A portable welding carriage is carried, and pulled off the steel plate that its magnetic wheels cling to, by two grips on its lid. Design the grip.

- It stands on a flat 3 mm lid, 168 mm wide. Two M6 × 16 screws come up through the lid, 140 mm apart, one each side of the middle.
- Worst load: 360 N straight up at the middle of one grip.
- A gloved hand must fit: at least 105 mm wide and 35 mm high.
- The heads of two lid screws start 8.5 mm from the line of the M6 screws, on the outer side, and must be reachable from straight above. On the inner side, cable plugs start 14 mm from that line.
- Surroundings: welding spatter, filings, rough handling.
- 600 a year.

The load is a hard pull at mid-span, so the bar across the top decides the section. I mill a one-piece bridge from 6061-T6 flat bar and powder coat it.

The opening is 118 × 40 mm, enough for a glove. The bar is 7 mm high and 12 mm deep. Even if its ends were free to turn, 360 × 118 / 4 = 10,600 N mm on about 92 mm³ gives 115 MPa, under half of the alloy's yield.

The 12 mm depth leaves 2.5 mm to the lid screws' heads, so a key still reaches them. The feet are 22 mm wide and tapped M6, 15 mm deep; the screws enter 13 mm, about two diameters. The upper corners slope from 22 mm height to the top, and the opening's 6.5 mm corner radii keep the metal there 6.7 mm thick, close to the bar's own. The edges of both faces are chamfered 1 mm for the hand.

The part in FreeCAD (millimetres):

```python
"""Handle. A bridge that lies in the xy plane, its feet on y = 0."""

import math
import FreeCAD as App
import Part
from FreeCAD import Vector

Y = Vector(0, 1, 0)
SIDES = (-1, 1)
PITCH = {3: 0.5, 4: 0.7, 5: 0.8, 6: 1.0, 8: 1.25, 10: 1.5}
TAP_DRILL = {3: 2.5, 4: 3.3, 5: 4.2, 6: 5.0, 8: 6.8, 10: 8.5}
DRILL_POINT = 140
POCKET_R = 6.5
HANDLE_T = 12
HANDLE_H = 47
HANDLE_HALF = 81
HANDLE_TOP = 58
HANDLE_KNEE = 22
HANDLE_GAP = 59
HANDLE_BAR = 7
HANDLE_SCREW = 70


def point_of(d):
    return d / 2 / math.tan(math.radians(DRILL_POINT / 2))


def tapped(spots, out, d, depth):
    """A blind thread, drilled two pitches deeper."""
    core, end = TAP_DRILL[d], depth + 2 * PITCH[d]
    into = out * -1
    tools = []
    for spot in spots:
        thread = Part.makeCylinder(d / 2, depth, spot, into)
        drill = Part.makeCylinder(core / 2, end - depth, spot + into * depth, into)
        tip = Part.makeCone(core / 2, 0, point_of(core), spot + into * end, into)
        tools.append(thread.multiFuse([drill, tip]))
    return tools


outline = [(-HANDLE_HALF, 0), (HANDLE_HALF, 0), (HANDLE_HALF, HANDLE_KNEE), (HANDLE_TOP, HANDLE_H), (-HANDLE_TOP, HANDLE_H), (-HANDLE_HALF, HANDLE_KNEE)]
points = [Vector(x, y, -HANDLE_T / 2) for x, y in outline]
p = Part.Face(Part.makePolygon(points + points[:1])).extrude(Vector(0, 0, HANDLE_T))
# the upright edges are the ones centred on z = 0
p = p.makeFillet(4, [e for e in p.Edges if abs(e.CenterOfMass.z) < 1e-3 and e.CenterOfMass.y > 1e-3])

gap = Part.makeBox(2 * HANDLE_GAP, 2 * HANDLE_H - HANDLE_BAR, HANDLE_T, Vector(-HANDLE_GAP, -HANDLE_H, -HANDLE_T / 2))
gap = gap.makeFillet(POCKET_R, [e for e in gap.Edges if abs(e.CenterOfMass.z) < 1e-3])
p = p.cut(gap).removeSplitter()

p = p.makeChamfer(1, [e for e in p.Edges if abs(e.CenterOfMass.z) > HANDLE_T / 2 - 1e-3])
p = p.cut(tapped([Vector(s * HANDLE_SCREW, 0, 0) for s in SIDES], Y * -1, 6, 15))

result = p
Part.show(result)
```
